A toy's clockwork is slowed by a rocking lever, and your part gives that lever its inertia. It sits on the lever's staff and swings about 9° each way, 62 times a second.

I want 55 to 75 g mm² about the staff's axis, and no imbalance.

The staff has a seat 5.3 mm long, turned to 2.04 mm in diameter and then knurled, which raises it a little further. It ends at a 3 mm shoulder. Measured from its axis, a 2.5 mm pillar stands 8.9 mm away, and a 2.24 mm shaft turns 9 mm away. Both run past the whole length of the seat.

The part must not creep on the staff, since the frame is riveted shut after it is fitted. 2,000 a year.

A round disc is balanced as cut and makes full use of the space. The pillar leaves a radius of 7.65 mm, so 14 mm across keeps about 0.65 mm of clearance.

Inertia grows with the fourth power of the diameter but only in proportion to thickness, so a wide, thin disc is the lightest answer. In brass, 2 mm thick, it weighs 2.6 g and has 2.6 × 7² / 2 = 64 g mm², in the middle of the range.

It is laser-cut from C260 sheet and its bore is reamed to 2 mm. Pressed over the knurl against the shoulder, it must hold only about 1.5 N mm: 64 g mm² times a peak of 23,800 rad/s². The soft brass lets the knurl bite. One end of the bore is countersunk to 2.2 mm to start the press squarely.

CAD program (CadQuery, mm):

```python
"""Pallet weight."""

import cadquery as cq

CHAMFER = 0.1
SEAT = 2
WEIGHT_D = 14
WEIGHT_T = 2

weight = cq.Workplane("XY").circle(WEIGHT_D / 2).circle(SEAT / 2).extrude(WEIGHT_T)

# A bore that goes onto its seat with its low end first, which is countersunk.
weight = weight.faces("<Z").edges(cq.selectors.RadiusNthSelector(0)).chamfer(CHAMFER)

result = weight
```
